Eight hundred times a year we need the coil of a linear motor that gives 35.5 N at 3.3 A, with 1.23 mWb of radial flux crossing it at the weakest point of its travel, and with less than 2.5 ohm cold. It sits in a lined groove 27.8 mm long on a 43.8 mm diameter and must stay inside 51.5 mm. Both ends leave upward through 1.6 mm openings in the top flange, 22.8 mm from the axis and 7 degrees either side of the rear centre line, and are soldered to leads 2.6 mm above the flange's underside; the coil reaches 135 C and is shaken along its axis.

Force per amp is turns per metre times flux, so 35.5 / 3.3 N/A needs (10.76 × 0.0278) / 0.00123 = 243 turns. I use 245 turns of 0.6 mm enamelled copper, 0.65 mm over its enamel at most.

Six layers at a 0.63 mm step build 3.8 mm deep and reach 51.4 mm diameter, just inside the limit. With an even number of layers, start and finish are both at the top, where the openings are. The first and last layers have 41.5 turns and the four between have 40.5. The missing turns leave a lane under the flange, where the ends cross to their openings.

The wire is 36.6 m long, so its resistance is 0.0172 × 36.6 / 0.283 = 2.2 ohm. Each end rises through its opening and bends over at 0.8 mm radius to lie along its solder joint.

It is laid in wet epoxy, which cures it into one block that shaking cannot loosen. Class 180 enamel leaves 45 K above the working temperature.

The model, in build123d:

```python
"""Winding. One wire, down and up in six layers. z = 0 is the top flange's upper face, 4.5 mm above its underside; the rear is toward +Y."""

import math
from build123d import *

CLEARANCE = 0.5  # each side of the coil
MAGNET_D = 41
HOLDER_BORE = MAGNET_D + 2 * CLEARANCE
TOP_FLANGE = 4.5
GROOVE_L = 28
SKIRT_WALL = 0.8
GROOVE_D = HOLDER_BORE + 2 * SKIRT_WALL
REAR, FRONT = 90, 270  # the rear centre line, and the side opposite
SIDES = (1, -1)  # red lead and start of the winding; black lead and finish
RIM_HOLE_DEPTH = 1.9
WIRE_HOLE_R = 22.8
WIRE_HOLE_ANGLE = 7
LINER_T = 0.1  # two wraps of tape
WIRE_D, WIRE_OVERALL = 0.6, 0.65  # IEC 60317 grade 1, bare and at its largest over the enamel
LAYERS, LAYER_STEP = 6, 0.63  # each layer beds a little into the one below
TURNS = 41.5  # in the first and the last layer; those between have one fewer, which leaves a lane for the ends
TAIL_BEND = 0.8
WINDING_BORE = GROOVE_D + 2 * LINER_T
LAYER_R = [WINDING_BORE / 2 + LAYER_STEP * (k + 0.5) for k in range(LAYERS)]
CROSSOVER_Z = -TOP_FLANGE - LINER_T - WIRE_OVERALL / 2  # both ends pass over the inner layers at this level
LAST_TURN_Z = -TOP_FLANGE - GROOVE_L + LINER_T + WIRE_OVERALL / 2
RUN_IN_R, RUN_IN_ANGLE = 3, 60  # where the finish leaves the outer layer
SPLICE_ANGLE = 35
SOLDER_FROM, SOLDER_L = 2.5, 3


def polar(r, angle, z=0):
    return Vector(r * math.cos(math.radians(angle)), r * math.sin(math.radians(angle)), z)


def wire_hole(side, z=0):
    return polar(WIRE_HOLE_R, REAR + side * WIRE_HOLE_ANGLE, z)


def splice(side, along=0):
    """A place on a splice; its z points from the winding's end toward the lead."""
    way = polar(1, REAR + side * (90 + SPLICE_ANGLE))
    return Plane(wire_hole(side, -RIM_HOLE_DEPTH) + way * along, z_dir=way)


def crossover(side):
    """Where the straight run from a wire hole ends: tangent to the first layer, or to the curve that leaves the last."""
    hole = wire_hole(side, CROSSOVER_Z)
    hole_angle = REAR + side * WIRE_HOLE_ANGLE
    if side > 0:
        return polar(LAYER_R[0], hole_angle + math.degrees(math.acos(LAYER_R[0] / WIRE_HOLE_R)), CROSSOVER_Z)
    centre = run_in_centre()
    reach = centre - hole
    slant = math.degrees(math.asin(RUN_IN_R / reach.length))
    return hole + reach.normalized().rotate(Axis.Z, slant) * math.sqrt(reach.length**2 - RUN_IN_R**2)


def run_in_centre():
    return polar(LAYER_R[-1] - RUN_IN_R, RUN_IN_ANGLE, CROSSOVER_Z)


def tail_corners(side):
    """An end of the winding: from its tip in the solder, down through the flange and across to its layer."""
    return [splice(side, SOLDER_FROM + SOLDER_L).origin, splice(side).origin, wire_hole(side, CROSSOVER_Z), crossover(side)]


def tail(side):
    with BuildPart(mode=Mode.PRIVATE) as wire:
        with BuildLine() as path:
            FilletPolyline(*tail_corners(side), radius=TAIL_BEND)
        with BuildSketch(splice(side, SOLDER_FROM + SOLDER_L)):
            Circle(WIRE_D / 2)
        sweep(path=path.line)
    return wire.part


with BuildPart() as winding:
    thickness = math.pi * WIRE_D**2 / 4 / WIRE_OVERALL
    bottom, travel = LAST_TURN_Z - WIRE_OVERALL / 2, CROSSOVER_Z - LAST_TURN_Z
    with BuildSketch(Plane.XZ):
        with Locations((WINDING_BORE / 2, bottom)):
            Rectangle((LAYER_STEP + thickness) / 2, travel + WIRE_OVERALL, align=(Align.MIN, Align.MIN))
        with Locations(*[(r, bottom) for r in LAYER_R[1:-1]]):
            Rectangle(thickness, travel, align=(Align.CENTER, Align.MIN))
        # The outer layer, turn by turn
        with Locations((LAYER_R[-1], LAST_TURN_Z + travel / 2)):
            Rectangle(WIRE_D / 3, travel)
            with GridLocations(0, travel / int(TURNS), 1, int(TURNS) + 1):
                Circle(WIRE_D / 2)
    revolve(axis=Axis.Z)
    # The wire climbs to the next layer at the bottom and at the top in turn
    for k, r in enumerate(LAYER_R[:-1]):
        angle, z = (REAR + 10, CROSSOVER_Z - WIRE_OVERALL) if k % 2 else (FRONT + 10, LAST_TURN_Z)
        with Locations(Location(polar(r + LAYER_STEP / 2, angle, z), angle)):
            Box(LAYER_STEP, WIRE_D, WIRE_D / 2)
    for side in SIDES:
        add(tail(side))

result = winding.part
```
